When a breaker's closing spring is fully charged, a fixed finger has to lift a catch on the turning cam shaft out of its drive, and hold it out while the spring stands charged. That finger is your part.

Measure forward and up from the shaft's axis. Two fixed posts, 14 across with M5 threads in their ends, stand at 78/17 and 62/82. The catch is 8 thick and runs from 2.2 behind the posts' end faces to 5.8 in front of them.

Its tail ends in a 2.5 mm radius and sweeps a circle of 52.5 about the shaft, moving forward over the top. Just past dead centre it arrives about 8 behind the axis. From there it must be pressed down to 48.5 above the axis. Everywhere else keep clear of its circle. Keep clear of the motor's gearbox too: its underside is 55 above the axis, it reaches from 35 behind the axis to 35 in front, and it spans the catch's whole thickness.

The return spring resists with 16 N × 32.3 / 14.2 = 36 N at the tail, right above the axis. 1,500 a year, indoors.

The posts' end faces lie within the catch's thickness. A flat plate screwed onto them therefore meets the tail without any bend. I cut it by laser from 5 mm S235, tumble it and plate it with zinc. All 5 mm of its thickness bear on the tail.

The finger's underside is 48.5 above the shaft's axis, 4 inside the tail's circle, and this overlap turns the catch out. Its tip reaches 4.5 behind the axis to meet the tail just past dead centre, and is rounded by 2 so that the tail slides under.

The finger is 5 high, which leaves 1.5 mm under the gearbox. From the tip to where the plate widens it stands out about 32 mm: 36 N × 32 mm = 1.15 N m, or 55 MPa at most.

From there the plate spreads to both posts, with 8 mm of metal round each screw's centre. Its inner edge stays more than 3 mm outside the tail's circle.

The part in build123d (millimetres):

```python
"""Kick plate. Its finger meets the dog's tail just past dead centre, and holds the dog out of the ratchet while the spring stands charged; about the cam shaft."""

from math import acos, atan2, cos, degrees, hypot, radians, sin, tan
from build123d import *

FRONT = (1, 0, 0)
RIGHT = (0, 1, 0)
UP = (0, 0, 1)


def polar(radius, angle, about=(0, 0)):
    return about[0] + radius * cos(radians(angle)), about[1] + radius * sin(radians(angle))


def heading(start, end):
    return degrees(atan2(end[1] - start[1], end[0] - start[0]))


def swung(point, angle, about=(0, 0)):
    """A point of a lever, given from its pivot, after the lever has turned."""
    return polar(hypot(*point), heading((0, 0), point) + angle, about)


def xz(point, y):
    """A point of the side view at a given y."""
    return point[0], y, point[1]


CLEAR = {3: 3.4, 4: 4.5, 5: 5.5, 6: 6.6, 8: 9, 10: 11, 12: 13.5}  # ISO 273, medium
PLATE_T = 5
CAM = (221, 303)
HAND_HALF = 10
HAND_SWING = 25
HAND_LUG = (62, 16)
POST_D = 14
POSTS = [swung((78, HAND_HALF + POST_D / 2), 0, CAM), swung((78, -HAND_HALF - POST_D / 2), -HAND_SWING, CAM), (CAM[0] + HAND_LUG[0], 385)]
KICK_R = 48.5
KICK_SCREWS = POSTS[::2]


def on_y(y):
    """Sketch in x and z; extrudes toward -y."""
    return Plane.XZ.offset(-y)


def at(point, way=UP, across=None):
    """A place with the piece's z along way and its x along across."""
    return Location(Plane(point, across or (RIGHT if way[0] else FRONT), way))


def outline(corners):
    """A face through corners (u, v) or (u, v, radius)."""
    if sum(a[0] * b[1] - a[1] * b[0] for a, b in zip(corners, corners[1:] + corners[:1])) < 0:
        corners = corners[::-1]
    points, runs, edges = [Vector(*c[:2]) for c in corners], [], []
    for k, (corner, here) in enumerate(zip(corners, points)):
        if len(corner) == 2:
            runs.append([here])
            continue
        back, on = (points[k - 1] - here).normalized(), (points[(k + 1) % len(points)] - here).normalized()
        half, r = acos(back.dot(on)) / 2, corner[2]
        runs.append([here + back * (r / tan(half)), here + (back + on).normalized() * (r / sin(half) - r), here + on * (r / tan(half))])
    for run, following in zip(runs, runs[1:] + runs[:1]):
        if len(run) == 3:
            edges.append(Edge.make_three_point_arc(*run))
        if (following[0] - run[-1]).length > 1e-6:
            edges.append(Edge.make_line(run[-1], following[0]))
    return Face(Wire(edges))


def bosses(d, length, way, points, mode=Mode.ADD):
    with Locations(*[at(point, way) for point in points]):
        Cylinder(d / 2, length, align=(Align.CENTER, Align.CENTER, Align.MIN), mode=mode)


def holes(d, depth, way, points):
    bosses(d, depth, way, points, Mode.SUBTRACT)


def through(d, way, points, reach=300):
    """Holes that run both ways from their points."""
    holes(d, 2 * reach, way, [Vector(point) - Vector(way) * reach for point in points])


(low_x, low_z), (high_x, high_z) = screws = [(x - CAM[0], z - CAM[1]) for x, z in KICK_SCREWS]
top, tip, rim = KICK_R + PLATE_T, -4.5, 8
corners = [(tip, KICK_R, 2), (36, KICK_R, 20), (low_x - rim / 2, low_z - rim, 7), (low_x + rim, low_z - rim, 7), (low_x + rim, low_z + rim, 7),
           (high_x + rim, high_z + rim, 7), (high_x - rim, high_z + rim, 7), (38, top, 10), (tip, top, 2)]
with BuildPart() as plate:
    extrude(on_y(PLATE_T) * outline(corners), PLATE_T)
    through(CLEAR[5], RIGHT, [xz(point, 0) for point in screws])

result = plate.part
```
